Inside a wheelchair's chassis, bent sheet walls close off a wet bay. Their flanges are screwed to the end wall, and this piece keeps water from creeping between the two.

- Gap between flange and wall when tight: 0.4 mm.
- Flat part of the flange: from 27 to 53 mm beside the bay's middle.
- Three M6 screws at 41 mm from the middle, 235, 330 and 425 mm above the floor. Their clinch nuts sit in 8.75 mm holes in the flange.
- The flange runs from 130 to 478 mm above the floor. It stands on a foam seal that ends at 138 mm when free, and a lid presses another onto its top, which would begin at 477 mm when free. The strip has to meet both.
- The flange is fitted upright, from above, so the seal must stay on it by itself.
- Spray and road dirt, 400 pieces a year.

EPDM stands up to water and weather. The strip is 0.4 mm thick, adhesive included, and fills the gap without being squeezed. A sheet 0.5 mm thick would have to be squeezed by a fifth. But solid rubber keeps its volume: the strip would have to spread from 24 to 30 mm, which its adhesive and the friction on the wall prevent, so the gap would stay near 0.5 mm. The strip alone can't follow hollows in the two sheets. Its bare face so gets a thin coat of butyl sealant, which sticks to EPDM better than silicone does, before the flange is screwed on. The screws press the sealant out where the sheets lie closest, and it stays in the hollows.

The strip is 24 mm wide and centred on the screws, so it covers 29 to 53 mm and stays 2 mm off the bend. It is 348 mm long and runs from 130 to 478 mm, as the flange does. From 138 to 477 mm, where the two foams end when free, it would be too short. Squeezed, they draw back to the flange's ends and can't fill so narrow a gap, so water would get round the strip through slits 8 mm high below and 1 mm high above.

The holes are 9 mm, just larger than the nuts' holes, so no rubber hangs over them, where a screw could catch it. An adhesive back holds the strip on the flange while the unit is lowered in. A flat outline with three round holes needs only a simple cutting die.

The part in FreeCAD (millimetres):

```python
"""Flange gasket. Between the flange of a cheek (the bent wall) and the end wall of the tub (the chassis). y = 0 is the screws' line, 41 beside the bay's middle; z is the height above the floor."""

import FreeCAD as App
import Part
from FreeCAD import Vector

CHEEK_FLANGE = 53
CHEEK_SCREW_Y = 41
CHEEK_SCREWS = (235, 330, 425)
FLANGE_GASKET_T = 0.4  # with its adhesive; it fills the gap unsqueezed
CHEEK_Z = 130
TUB_TOP = 478

low, high = CHEEK_Z, TUB_TOP  # the flange's ends, to which both foams are squeezed
half_width = CHEEK_FLANGE - CHEEK_SCREW_Y
# the bare face, at x = 0, gets the sealant and lies on the wall
gasket = Part.makeBox(FLANGE_GASKET_T, 2 * half_width, high - low, Vector(0, -half_width, low))
holes = [Part.makeCylinder(4.5, FLANGE_GASKET_T + 2, Vector(-1, 0, z), Vector(1, 0, 0)) for z in CHEEK_SCREWS]

result = gasket.cut(holes)
Part.show(result)
```
